Two small wheels on arms behind a tracked robot keep it from rearing over backwards. This part holds the arms to the hull. Datum: middle of the hull's rear face at ground level; sizes in mm.

- Four M5 threads in the rear face: 16 to each side, 105 and 145 up. The face ends 166 up.
- Sockets on the face leave 29 free to each side.
- Arm pivot: 42 behind the face, 78 up. A 28 mm round spacer lies on each side, its inner face 24 from the middle. Each has an 8.5 hole for an M8 screw and two 5.1 holes, 9.2 ahead of and behind the pivot. The arms must not swing.
- The wheels' axle is 96 behind the pivot. The whole robot, 583 N, may stand on it.
- A pull ring with an M5 stud goes on one side.
- Mud and water. 150 a year.

Standing on the tail, the robot turns the arms with 583 x 0.096 = 56 N m. Screw friction alone shouldn't hold that, so two 5 mm dowels a side lock each arm. The four share it at about 77 MPa in shear. Their holes are reamed for a press fit, 7 mm deep, beside an M8 thread 16 mm deep.

The shape is an L, milled from a 6061 block: an 18 mm upright on the hull and a 28 mm high foot that carries the pivot, rounded to match the spacers. It is 48 mm wide, which meets the spacers and passes between the sockets.

The load lifts the foot and pulls on the lower screws, about 680 N each. The upright is weakest across those holes, at about 42 MPa. Screw heads are sunk 7 mm, so none stands out to catch. The ring's thread sits in the upright's side, clear of the arms.

The part in CadQuery (millimetres):

```python
"""Tail bracket. x runs to the rear, y up from the ground and z to the robot's left from its middle; the hull's rear face is at x = 700."""

import cadquery as cq

BOTH = (-1, 1)
PITCH = {2: 0.4, 2.5: 0.45, 3: 0.5, 4: 0.7, 5: 0.8, 6: 1, 8: 1.25, 12: 1, 16: 0.75}  # ISO 261; M12 and M16 fine, for sockets
CLEAR = {2: 2.4, 2.5: 2.9, 3: 3.4, 4: 4.5, 5: 5.5, 6: 6.6, 8: 9}  # ISO 273 medium
PRESS = 0.02  # interference of a bearing ring, bush or pin
HULL_X = (15, 700)
HULL_TOP = 166
TAIL_PIVOT = (742, 78)
TAIL_BRACKET = 24
TAIL_SCREWS = [(s * 16, z) for s in BOTH for z in (105, 145)]
TAIL_EYE, TAIL_RING = 28, (709, 126, TAIL_BRACKET)
TAIL_DOWEL, TAIL_DOWELS, TAIL_DOWEL_SUNK = (5, 24), [(s * 9.2, 0) for s in BOTH], 7  # dowels from the pivot


def drill(part, plane, points, d, depth):
    """Plain holes into the face that the plane lies on."""
    return part.copyWorkplane(cq.Workplane(plane)).pushPoints(points).hole(d, depth)


def tap(part, plane, points, d, depth):
    """Blind threads, drilled two pitches deeper."""
    part = drill(part, plane, points, d, depth)
    return drill(part, plane, points, d - PITCH[d], depth + 2 * PITCH[d])


def ream(part, plane, points, d, depth):
    """Blind holes for dowels that go that deep; the drill goes on past the reamer, round the dowel's chamfer."""
    part = drill(part, plane, points, d, depth - 0.05 * round(d))
    return drill(part, plane, points, round(d - 0.3, 1), depth - 0.05 * round(d) + 0.55)


back, (x, z) = HULL_X[1], TAIL_PIVOT
face, top, eye = back + 18, HULL_TOP - 6, TAIL_EYE / 2

bracket = (
    cq.Workplane("XY")
    .polyline([(back, z - eye), (x + eye, z - eye), (x + eye, z + eye), (face, z + eye), (face, top), (back, top)])
    .close()
    .extrude(TAIL_BRACKET, both=True)
)
bracket = bracket.edges("|Z and >X").fillet(eye - 0.1)
bracket = bracket.edges("|Z").edges(cq.selectors.NearestToPointSelector((face, z + eye, 0))).fillet(6.5)
bracket = bracket.edges("|Z").edges(cq.selectors.NearestToPointSelector((face, top, 0))).fillet(3)

for s in BOTH:
    side = cq.Plane(origin=(x, z, s * TAIL_BRACKET), xDir=(1, 0, 0), normal=(0, 0, s))
    bracket = tap(bracket, side, [(0, 0)], 8, 16)
    bracket = ream(bracket, side, TAIL_DOWELS, TAIL_DOWEL[0] - PRESS, TAIL_DOWEL_SUNK)
bracket = tap(bracket, cq.Plane.named("XY", TAIL_RING), [(0, 0)], 5, 10)

bracket = (
    bracket.copyWorkplane(cq.Workplane("YZ", origin=(face, 0, 0)))
    .pushPoints([(h, y) for y, h in TAIL_SCREWS])
    .cboreHole(CLEAR[5], 9.5, 7)
)

result = bracket
```
